Each driven finger of a force-feedback glove wears a thimble, and a wire on its nail side pulls it back toward the wrist. One design serves all three fingers.

- Fingertips: 13, 14.8 and 15.8 mm thick.
- A foam lining, 11 mm long, takes up the difference. The thickest tip needs about 0.6 mm of room for it all round. The lining must not be pushed in toward the closed end.
- Wire: bare strands, 0.64 mm thick, to be threaded through the cap and closed on itself in an eye on the nail side.
- Pull: 15 N in use, 37 N for a moment in a fault.
- It is worn on skin, and the next finger is close beside it, so it should be slim and light.
- Number needed: 3 a year.

The thickest tip and its lining need 15.8 + 2 × 0.6 = 17 mm, so the mouth is bored to that for 11 mm. Beyond it the bore drops to 15.6 mm, and the shoulder stops the lining. Outside the cap is 18.6 mm, which leaves walls of 0.8 and 1.5 mm. Polypropylene is tough enough not to crack at 0.8 mm.

The wire passes over the closed end, in through a 1 mm hole in the floor and out through another in the wall. The pull then presses on the end of the thick wall and does not tear at a hole. The wire bears on about 1.2 mm²: 12 MPa at 15 N. At 37 N it is 30 MPa, near yield, so a fault may dent the rim.

Three round caps with a stepped bore are quickest turned from bar, 16.5 mm long with a 1.2 mm floor. A jig places the two holes.

The part in FreeCAD (millimetres):

```python
"""Finger cap. The mouth is at z = 0."""

import FreeCAD as App
import Part
from FreeCAD import Vector

CAP_D, CAP_BORE, CAP_L, CAP_FLOOR, CAP_EDGE, CAP_LEAD_IN = 18.6, 15.6, 16.5, 1.2, 0.3, 0.3
LINER_D = 17
LINER_L = 11
CAP_HOLE, FLOOR_HOLE_Y, WALL_HOLE_X, WALL_HOLE_Z = 1, 6.6, 0.7, 13  # the tendon's eye goes in through the floor and out through the wall


def rod(d, z0, z1, at=(0, 0)):
    """Round pin or hole along z."""
    return Part.makeCylinder(d / 2, z1 - z0, Vector(at[0], at[1], z0))


cap = rod(CAP_D, 0, CAP_L)
cap = cap.makeFillet(CAP_EDGE, [e for e in cap.Edges if e.CenterOfMass.z > CAP_L - 0.01])
cap = cap.cut(rod(CAP_BORE, 0, CAP_L - CAP_FLOOR))
cap = cap.cut(rod(LINER_D, 0, LINER_L))
mouth = [e for e in cap.Edges if e.CenterOfMass.z < 0.01]
cap = cap.makeChamfer(CAP_LEAD_IN, [min(mouth, key=lambda e: e.Curve.Radius)])
cap = cap.cut(rod(CAP_HOLE, CAP_L - CAP_FLOOR, CAP_L, (0, FLOOR_HOLE_Y)))
cap = cap.cut(Part.makeCylinder(CAP_HOLE / 2, CAP_D, Vector(WALL_HOLE_X, 0, WALL_HOLE_Z), Vector(0, 1, 0)))

result = cap
Part.show(result)
```
